When the power is gone, a firefighter raises the cannon with a handwheel that stands well clear of the pipes. Link it to the elevation worm.

Measure from the worm shaft's end, along its axis. A coupling with a 12 mm bore reaches out to 13.5 mm, with an M5 set screw at 7.5. A fixed lug with a 12.5 mm hole guides the link from 112 to 136. The handwheel's 12 mm blind bore begins at 185 and is 26 deep, with its M5 set screw at 191. Its crank takes a hand force of about 66 N, 50 mm off the axis and some 116 mm beyond the lug. It is handled with wet gloves, outdoors. 60 a year.

All three bores suit 12 mm, so a plain length of bright 304 bar fits as it comes, with no turning. It won't rust where hands and spray reach it, and needs no coating that would upset the fit.

The length is 209 mm, from 1 mm off the worm's end to 1 mm short of the handwheel's floor, so neither end is jammed.

Torque is 66 × 0.05 = 3.3 N m, only 10 MPa in torsion. Bending beyond the lug governs: 66 × 0.116 = 7.7 N m on 170 mm³ is 45 MPa, which 304 takes easily.

Each end has a flat milled 1 mm deep, 14 long at the coupling and 25 long at the handwheel. The set screws bear on the flats, so torque doesn't rest on friction, and a burr from the screw can't lock the rod in its bore.

The model, in CadQuery:

```python
"""Handwheel rod.

It lies along z, measured from the middle of the worm: the worm shaft ends at z = -114, and the handwheel is on the -z end.
"""

import cadquery as cq

SHAFT_D = 12
ROD_ENDS = (-324, -115)
SHAFT_FLAT = SHAFT_D / 2 - 1
ROD_FLATS = [(ROD_ENDS[0], ROD_ENDS[0] + 25), (ROD_ENDS[1] - 14, ROD_ENDS[1])]


def flats(body, spans):
    """Seats for set screws."""
    for a, b in spans:
        seat = (
            cq.Workplane("XY", origin=(SHAFT_FLAT + 2, 0, a))
            .rect(4, SHAFT_D)
            .extrude(b - a)
        )
        body = body.cut(seat)
    return body


a, b = ROD_ENDS
rod = cq.Workplane("XY", origin=(0, 0, a)).circle(SHAFT_D / 2).extrude(b - a)
rod = flats(rod, ROD_FLATS)

result = rod
```
